For the soaping pass, our washing drone needs a nozzle that lays cleaner on the wall gently, as a flat sheet.

Measure from its rear end. It plugs into a quarter-inch quick coupler: 11.8 mm in diameter, with a locking groove from 6 to 9 mm down to 9.9 mm. The coupler ends 14 mm along.

An 8 mm thick carrier plate holds it for good, with its rear face 23 mm along. The plate's hole is 10.97 mm and the nozzle has to hold in it without screws. Other nozzles sit 18 mm away on the same plate.

The pump pushes 8 l/min through whichever nozzle is fitted. The rinse jet has a 2.7 mm hole and needs 4 bar for that. Soap should leave at under 2 bar. It sees detergent and is plugged in and out every day. Quantity: 40 a year.

Pressure falls with the square of the opening, so under 2 bar at the same flow needs at least 1.4 times the jet's 5.7 mm². The sheet comes from a simple shape. A 6 mm bore ends in a dome, and a V cut across the tip opens it. Water turns inward from both sides of the dome and leaves along the V.

The V is 60 degrees and 3.2 mm deep. It opens a lens of about 5.8 × 2.3 mm, roughly 10 mm². That is 1.7 times the jet's hole, so 8 l/min needs about 1.4 bar.

I turn it from 303 stainless, which machines well and stands detergent and daily plugging. The V is one milling cut. Behind the 11 mm press seat, a 13 mm collar stops against the plate. The body is 35 mm long, and the rear bore is 7 mm so that the pressure drop stays at the tip.

CAD program (FreeCAD, mm):

```python
"""Soap nozzle."""

from math import radians, sqrt, tan
import FreeCAD as App
import Part
from FreeCAD import Vector

DRILL_POINT = 0.3
NOZZLE_PLUG = 11.8
NOZZLE_SEAT = 11
NOZZLE_COLLAR = (17, 23)
NOZZLE_GROOVE = (6, 9, 9.9)
NOZZLE_BORE = 7
BAR_T = 8
FAN_L, FAN_BORE, FAN_APEX, FAN_DEEP = 35, 6, 34, 24  # a blind bore with a domed end, which a V cut opens
FAN_CUTS = {"Fan nozzle": (60, 2.5), "Narrow nozzle": (90, 2.1), "Soap nozzle": (60, 3.2)}  # angle and depth of the V


def bore_profile(centre):
    """The bore from the dome down to the inlet, with the drill's point as the step between its two diameters."""
    step = FAN_DEEP + DRILL_POINT * (NOZZLE_BORE - FAN_BORE)
    return [(FAN_BORE / 2, centre), (FAN_BORE / 2, step), (NOZZLE_BORE / 2, FAN_DEEP), (NOZZLE_BORE / 2, 0)]


def nozzle_profile(length):
    plug = NOZZLE_PLUG / 2
    z0, z1, groove = NOZZLE_GROOVE
    seat = NOZZLE_COLLAR[1] + BAR_T
    return [(plug - 0.6, 0), (plug, 0.6),
            (plug, z0), (groove / 2, z0), (groove / 2, z1), (plug, z1),
            (plug, NOZZLE_COLLAR[0]), (6.5, NOZZLE_COLLAR[0]), (6.5, NOZZLE_COLLAR[1]),
            (NOZZLE_SEAT / 2, NOZZLE_COLLAR[1]), (NOZZLE_SEAT / 2, seat), (4.5, length)]


def flat_fan(angle, depth):
    """The dome turns the water inward from both sides, and it leaves the lens-shaped opening as a sheet along the V."""
    r = FAN_BORE / 2
    centre, half = FAN_APEX - r, depth * tan(radians(angle / 2))

    # A closed outline of (radius, z), to be revolved
    points = [*bore_profile(centre), *nozzle_profile(FAN_L), (0, FAN_L), (0, FAN_APEX)]
    outline = Part.makePolygon([Vector(x, 0, z) for x, z in points])
    dome = Part.Arc(Vector(0, 0, FAN_APEX),
                    Vector(r / sqrt(2), 0, centre + r / sqrt(2)),
                    Vector(r, 0, centre)).toShape()
    section = Part.Face(Part.Wire([*outline.Edges, dome]))
    nozzle = section.revolve(Vector(0, 0, 0), Vector(0, 0, 1), 360)

    y = -NOZZLE_SEAT
    vee = Part.Face(Part.makePolygon([Vector(0, y, FAN_L - depth), Vector(half, y, FAN_L),
                                      Vector(-half, y, FAN_L), Vector(0, y, FAN_L - depth)]))
    return nozzle.cut(vee.extrude(Vector(0, 2 * NOZZLE_SEAT, 0)))


result = flat_fan(*FAN_CUTS["Soap nozzle"])
Part.show(result)
```
